Please design the wiper for the closed end of an oiled ball carriage. It keeps dust and fine chips of plastic, wood and aluminium out of the ball tracks, at 5 to 60 °C and up to 1 m/s. 50,000 a year.

Datum: rail foot and mid-plane.
- Rail: 12 x 8 mm, 0.4 mm edge chamfers. Grooves for 2.381 mm balls centred 6.2 out and 5.5 up, each with a slot 0.9 wide whose floor is 4 out.
- Cap behind: 25.6 wide, from 3.1 to 12.6 up. Its 1.3 mm grease hole at 0, 10.5 must be closed.
- Carrier: a 0.5 mm steel plate, 24 wide, from 3.9 to 11.8 up, with a lug 2.6 wide up to 12.3 over each screw. It is open round the rail, 13.5 wide and up to 8.75. It has a 1.3 mm hole in line with the grease hole.
- Two M1.6 screws at 7, 10.7 clamp the plate; heads are 2.8 wide and 0.8 high.

Drag under 1 N when oiled. Room along the rail: 4 mm.

Oil and rubbing point to nitrile rubber, at 60 Shore A. I mould it straight onto the steel plate, which gives it a flat, stiff back.

The body is 1.3 mm thick: 0.5 of plate and 0.8 of rubber. That sinks the screw heads flush, in 2.9 mm seats where they bear on steel. The outline follows the cap's, and rubber fills the plate's middle hole, which closes the grease hole.

Low drag decides the lip. It is 0.3 mm thick, stands 0.5 mm out of the face and leans away from the carriage at 20°, to push dirt ahead. It follows the rail's top, flanks and grooves, and the rail bends it aside by only 0.08 mm.

A lip that pressed into the narrow slots would add drag, so a 0.6 mm rib fills each of them instead, with 0.15 mm of play at the sides and floor.

The part in CadQuery (millimetres):

```python
"""End seal. The blind seal, which plugs its cap's oil hole. Its back lies at y = 0, and the lip is drawn free."""

from math import radians, tan
import cadquery as cq

RAIL_W = 12
RAIL_H = 8
RAIL_CHAMFER = 0.4
SLOT_W, SLOT_FLOOR = 0.9, 4  # relief for the retaining wire
BALL_D = 2.381  # 3/32 inch
TRACK_X, TRACK_Z = 6.2, 5.5  # centre of the loaded balls
TURN_R = 2
TURN_X = TRACK_X + TURN_R
FOOT_CHAMFER = 0.8
SCREW_X = 7
SCREW_Z = 10.7
CAP_W = 25.6
CAP_TOP = 12.6
CAP_FOOT = 3.1
CAP_TOP_CHAMFER = 0.4
OIL_Z = 10.5
OIL_D = 1.3
WIRE_D = 0.6
WIRE_X = SLOT_FLOOR + SLOT_W / 2
SEAL_T, SEAT_D, CORE_HOLE = 1.3, 2.9, 1.7
LIP_OUT, LIP_EDGE, LIP_SLANT = 0.5, 0.3, 20  # a thin wiper that leans away from the carriage
LIP_RELIEF, LIP_PRESS = 0.75, 0.08  # 60 Shore A; the rail bends the lip aside by LIP_PRESS
RELIEF_W, RELIEF_Z, RELIEF_R = RAIL_W + 2 * LIP_RELIEF, RAIL_H + LIP_RELIEF, LIP_RELIEF
CORE_T, CORE_RIM, CORE_R, LUG_W, LUG_H, LUG_R = 0.5, 0.8, 1.2, 2.6, 0.5, 0.3  # a lug over each screw
CORE_W, CORE_TOP, CORE_FOOT = CAP_W - 2 * CORE_RIM, CAP_TOP - CORE_RIM, CAP_FOOT + CORE_RIM
SIDES = (-1, 1)


def pair(x, *rest):
    """A place and its mirror image across the rail."""
    return [(side * x, *rest) for side in SIDES]


def end_outline():
    """The outline that cap and seal share."""
    return (
        cq.Sketch()
        .push([(0, (CAP_TOP + CAP_FOOT) / 2)])
        .rect(CAP_W, CAP_TOP - CAP_FOOT)
        .reset()
        .vertices("<Y")
        .chamfer(FOOT_CHAMFER)
        .reset()
        .vertices(">Y")
        .chamfer(CAP_TOP_CHAMFER)
        .reset()
    )


def rail_opening():
    """The rounded opening around the rail, as deep as the core."""
    return (
        cq.Workplane("XZ")
        .rect(RELIEF_W, 2 * RELIEF_Z)
        .extrude(CORE_T)
        .edges("|Y")
        .fillet(RELIEF_R)
    )


def make_seal_core():
    # The steel plate in the seal's back: the screws clamp the cap through it
    opening_feet = cq.selectors.BoxSelector(
        (-RELIEF_W / 2 - RELIEF_R, -CORE_T, CORE_FOOT - RELIEF_R),
        (RELIEF_W / 2 + RELIEF_R, 0, CORE_FOOT + RELIEF_R),
    )
    lugs = (
        cq.Workplane("XZ")
        .pushPoints(pair(SCREW_X, CORE_TOP))
        .rect(LUG_W, 2 * LUG_H)
        .extrude(CORE_T)
        .edges("|Y")
        .fillet(LUG_R)
    )
    return (
        cq.Workplane("XZ")
        .moveTo(0, (CAP_TOP + CAP_FOOT) / 2)
        .rect(CORE_W, CORE_TOP - CORE_FOOT)
        .extrude(CORE_T)
        .edges("|Y")
        .fillet(CORE_R)
        .cut(rail_opening())
        .edges("|Y")
        .edges(opening_feet)
        .fillet(RELIEF_R)
        .union(lugs)
        .pushPoints(pair(SCREW_X, SCREW_Z))
        .circle(CORE_HOLE / 2)
        .cutBlind(CORE_T)
        .pushPoints([(0, OIL_Z)])
        .circle(OIL_D / 2)
        .cutBlind(CORE_T)
    )


def lip_funnel(gap, length):
    """One face of the lip: gap off the rail's top, flanks and grooves at the lip's edge, and wider toward the seal's back."""
    edge, wide = SEAL_T + LIP_OUT, gap + length * tan(radians(LIP_SLANT))
    outline = (
        cq.Sketch()
        .rect(RAIL_W + 2 * wide, 2 * (RAIL_H + wide))
        .vertices()
        .chamfer(RAIL_CHAMFER + wide * (1 - tan(radians(22.5))))
        .reset()
    )
    groove_w = BALL_D - 2 * gap
    grooves = (
        cq.Workplane("XZ", origin=(0, -edge, 0))
        .pushPoints(pair(TURN_X, TRACK_Z))
        .slot2D(2 * TURN_R + groove_w, groove_w)
        .extrude(-length, taper=LIP_SLANT)
    )
    return (
        cq.Workplane("XZ", origin=(0, length - edge, 0))
        .placeSketch(outline)
        .extrude(length, taper=LIP_SLANT)
        .cut(grooves)
    )


def lip_relief():
    """The room behind the lip. A rib with the wire's width and play closes each of the rail's slots without touching."""
    ribs = (
        cq.Workplane("XZ", origin=(0, -CORE_T, 0))
        .pushPoints(pair(TURN_X, TRACK_Z))
        .slot2D(2 * (TURN_X - WIRE_X) + WIRE_D, WIRE_D)
        .extrude(SEAL_T + LIP_OUT)
    )
    return lip_funnel(-LIP_PRESS, SEAL_T + LIP_OUT - CORE_T).union(rail_opening()).cut(ribs)


below_foot = cq.Workplane("XY", origin=(0, 0, CAP_FOOT)).rect(CAP_W, CAP_W).extrude(-CAP_W)

seal = (
    cq.Workplane("XZ")
    .placeSketch(end_outline())
    .extrude(SEAL_T)
    .union(lip_funnel(LIP_EDGE - LIP_PRESS, LIP_OUT))
    .cut(below_foot)
    .cut(lip_relief())
    .cut(make_seal_core())
    .copyWorkplane(cq.Workplane("XZ", origin=(0, -SEAL_T, 0)))
    .pushPoints(pair(SCREW_X, SCREW_Z))
    .cboreHole(CORE_HOLE, SEAT_D, SEAL_T - CORE_T)
)

result = seal
```
